Four legs of a spraying drone end on two level skids, and this piece joins them. The skid's axis is the datum.

- Skid: a through tube, 16 mm outside, 16 mm above the ground. It must come off for replacement.
- Leg: a tube 20 mm outside, square to the skid but leaning 20 degrees from upright. Its end stands 10 mm from the skid's axis, and an M3 bolt crosses it 13 mm further up, parallel to the skid.
- Foam feet on the skid, 32 mm across, touch the ground first. They need about 5 mm of stroke before anything hard lands.

The drone weighs 26.9 kg full and lands at 1 m/s: 13.5 J, shared by four legs. Mud and spray are normal. 400 pieces a year.

Two tubes cross here, and the foam's stroke limits the depth below. A slit ring with a 16.05 mm bore grips the skid by one M4 screw in an ear, so the skid slides out once its foam is off and that is loosened. Above it stands a socket 26 mm across for the leg, 20.1 mm in bore and 22 mm deep. A 2 mm floor parts it from the skid. The M3 bolt crosses the socket 23 mm from the skid's axis, through flats 25 mm apart.

A full ring of 13 mm radius would leave only 3 mm of stroke. I cut a flat sole 11 mm below the axis, tilted 20 degrees from square with the leg so that it lies level. That gives the 5 mm and still leaves 3 mm of wall. If the foam is used up, the tee lands on a flat and not on an edge.

6061, milled and anodised.

CAD program (build123d, mm):

```python
"""Skid tee. The skid's axis is y, and z runs up the leg, so the part is drawn leaning 20 degrees from how it stands."""

import math
from build123d import *

CLEAR = {3: 3.4, 4: 4.5, 5: 5.5}
SEAT = 0.1  # a tube's seat over the tube
LEAD_IN = 0.4
SMALL_D = 16
LEG_D = 20
LEG_SPLAY = 20
LEG_BOLT = 13
TEE_R, TEE_WALL, TEE_FLOOR, TEE_EAR, TEE_EAR_Z, TEE_SLIT = 13, 3, 2, 8, (-7, 5), 1.2
SKID_TEE_SEAT = 22
TEE_SOLE = 11  # leaves skids and foam 5 mm of stroke before a tee meets the ground
UP = (Align.CENTER, Align.CENTER, Align.MIN)
CUT = Mode.SUBTRACT


def sin(a):
    return math.sin(math.radians(a))


def cos(a):
    return math.cos(math.radians(a))


def tan(a):
    return math.tan(math.radians(a))


def facing(at, way):
    """A place whose z axis points along way."""
    return Plane(origin=at, z_dir=way).location


def drilled(at, way, d, depth, point=0, lead=0):
    """A hole in the open part, with a drill's point of that angle and a lead-in chamfer if asked."""
    with Locations(facing(at, way)):
        Cylinder(d / 2, depth, align=UP, mode=CUT)
        if lead:
            Cone(d / 2 + lead, d / 2, lead, align=UP, mode=CUT)
        if point:
            with Locations((0, 0, depth)):
                Cone(d / 2, 0, d / 2 / tan(point / 2), align=UP, mode=CUT)


LEG_FROM = SMALL_D / 2 + TEE_FLOOR


def barrel(d, height):
    """A tube socket's section, with a flat above and below for its bolts."""
    with BuildSketch() as section:
        Circle(d / 2)
        Rectangle(2 * d, height, mode=Mode.INTERSECT)
    return section.sketch


def touch(point, r, sense):
    """Where a line from a point touches the circle r about the origin."""
    a = math.degrees(math.atan2(point[1], point[0]) + sense * math.acos(r / math.hypot(*point)))
    return r * cos(a), r * sin(a)


def split_ring(bore, r, width, shoulder, top):
    """A slit clamp on a tube along y. Its ear points along +x, and its back rises to top, shoulder wide each way."""
    low, high = TEE_EAR_Z
    end = (r + TEE_EAR, low)
    with BuildPart() as ring:
        with BuildSketch(Plane.XZ):
            Circle(r)
            Polygon((0, 0), touch(end, r, -1), end, (end[0], high), (r, high), (r, top if shoulder >= r else r / 2), *([] if shoulder >= r else [(shoulder, top)]), (-shoulder, top),
                    touch((-shoulder, top), r, 1), align=None)
            Circle(bore / 2, mode=CUT)
            Rectangle(2 * r + 2 * TEE_EAR, TEE_SLIT, align=(Align.MIN, Align.CENTER), mode=CUT)
        extrude(amount=width / 2, both=True)
        for side in (-1, 1):
            drilled((0, side * width / 2, 0), (0, -side, 0), bore, LEAD_IN, lead=LEAD_IN)
        drilled((r + TEE_EAR / 2, 0, 0), (0, 0, 1), CLEAR[4], high)
        drilled((r + TEE_EAR / 2, 0, 0), (0, 0, -1), 4, r)
    return ring.part


def tee_sizes(through, branch, seat):
    """Bore, width and height of a clamp on one tube, with a socket along +z for the end of another."""
    return through + SEAT / 2, branch + 2 * TEE_WALL - 1, through / 2 + TEE_FLOOR + seat


bore, width, top = tee_sizes(SMALL_D, LEG_D, SKID_TEE_SEAT)
ring, socket = split_ring(bore, TEE_R, width, TEE_R, TEE_R), Pos(0, 0, TEE_R) * barrel(LEG_D + 2 * TEE_WALL, width)
upright = Vector(sin(LEG_SPLAY), 0, cos(LEG_SPLAY))
with BuildPart() as tee:
    add(ring)
    split(bisect_by=Plane(origin=-upright * TEE_SOLE, z_dir=upright))
    extrude(socket, amount=top - TEE_R)
    drilled((0, 0, top), (0, 0, -1), LEG_D + SEAT, SKID_TEE_SEAT, lead=LEAD_IN)
    drilled((0, -width, LEG_FROM + LEG_BOLT), (0, 1, 0), CLEAR[3], 2 * width)

result = tee.part
```
